Two long side members close the beam of a sprue picker. They join its root to its end plate; design one that fits either side.

- Datum: the flat end faces of root and end plate, which lie in one plane, and the member's front end.
- End plate: two M6 threads 9 mm from the front end, 16.5 mm above and below the middle. Its end is 46.2 mm high.
- Root: four M6 threads at 508 and 548 mm, at the same heights. Its end is 45.6 mm high and finishes at 559 mm.
- All threads are 15 mm deep.
- Moving parts inside the beam come within 15 mm of the datum plane.
- Load: up to 100 N m at the root, bending the member up or down, reversing every cycle.
- The outside is visible and gets wiped down.
- Yearly need: 600.

A constant section 559 mm long, 600 times a year, suits an extrusion: one modest die, then sawing and drilling. The alloy is 6063-T6, powder coated white.

The section is 52 mm high. A 3 mm web lies on the root, and a closed chamber with walls of 2.2 to 2.5 mm stands 14 mm outward. Two lips reach 12 mm inward over the root's end, 3 mm short of the moving parts. Top and bottom are alike, so the same part turns over for the other side.

Each screw passes through an 11 mm hole in the outer wall, and its head bears on the web. Tightening it there doesn't crush the chamber.

At the root, four M6 screws at about 8 kN hold by friction: 4 × 8,000 × 0.15 × 0.026 = 125 N m, against 100. The web's seats must therefore stay free of powder. With the holes taken off, the section modulus is about 3,200 mm³, which gives some 30 MPa.

The part in FreeCAD (millimetres):

```python
"""Side profile."""

import math
import FreeCAD as App
import Part
from FreeCAD import Vector

NEAR = Vector(0, -1, 0)
BOTH = (-1, 1)

ROOT_X = -101
ROOT_HALF = 124
BEAM_FRONT, BEAM_HALF, BEAM_HEIGHT = -664, 138, 26
SIDE_WALL, SIDE_WEB, SIDE_LIP, SIDE_FLAT, SIDE_EDGE = 2.5, 3, 12, 12, 8
END_CAP = 4
SIDE_L = ROOT_X - BEAM_FRONT - END_CAP
SIDE_SCREW_Z, END_SCREW_X, ROOT_SCREW_X = 16.5, 13, (-51, -11)
SIDE_STATIONS = [END_SCREW_X - END_CAP, *(SIDE_L + x for x in ROOT_SCREW_X)]
SIDE_HOLES = [Vector(x, BEAM_HALF - ROOT_HALF, t * SIDE_SCREW_Z) for x in SIDE_STATIONS for t in BOTH]


def outline(*corners):
    """A polygon; a third number rounds that corner."""
    points = [Vector(0, u, v) for u, v, radius in corners]
    arcs = []
    for i, (u, v, radius) in enumerate(corners):
        p = points[i]
        a = (points[i - 1] - p).normalize()
        b = (points[(i + 1) % len(points)] - p).normalize()
        half_angle = a.getAngle(b) / 2
        tangent = radius / math.tan(half_angle)
        middle = (a + b).normalize() * (radius / math.sin(half_angle) - radius)
        arcs.append((p + a * tangent, p + middle, p + b * tangent))
    edges = []
    for i, (start, middle, end) in enumerate(arcs):
        edges.append(Part.LineSegment(arcs[i - 1][2], start).toShape())
        edges.append(Part.Arc(start, middle, end).toShape())
    return Part.Face(Part.Wire(edges))


def drill(body, mouths, d, depth, sink):
    """Drills holes from their mouths. sink: a counterbore's diameter and depth."""
    for mouth in mouths:
        hole = Part.makeCylinder(d / 2, depth, mouth, NEAR)
        counterbore = Part.makeCylinder(sink[0] / 2, sink[1], mouth, NEAR)
        body = body.cut(hole).cut(counterbore)
    return body


def side_section():
    """Across x, from the face that bears on the root: a closed, faceted chamber outside and two lips inside."""
    out, h, t = BEAM_HALF - ROOT_HALF, BEAM_HEIGHT, SIDE_WALL
    half = [(0, h - t, 0.5), (-SIDE_LIP, h - t, 0.5), (-SIDE_LIP, h, 0.5), (SIDE_EDGE, h, 2), (out, SIDE_FLAT, 4)]
    room = [(SIDE_WEB, h - t, 0.5), (SIDE_EDGE - 1.4, h - t, 0.5), (out - t + 0.3, SIDE_FLAT - 0.5, 2)]
    shape = outline(*half, *[(u, -v, r) for u, v, r in reversed(half)])
    chamber = outline(*room, *[(u, -v, r) for u, v, r in reversed(room)])
    return shape.cut(chamber).Faces[0]


part = side_section().extrude(Vector(SIDE_L, 0, 0))
part = drill(part, SIDE_HOLES, 6.6, BEAM_HALF - ROOT_HALF, sink=(11, BEAM_HALF - ROOT_HALF - SIDE_WEB))

result = part.removeSplitter()
Part.show(result)
```
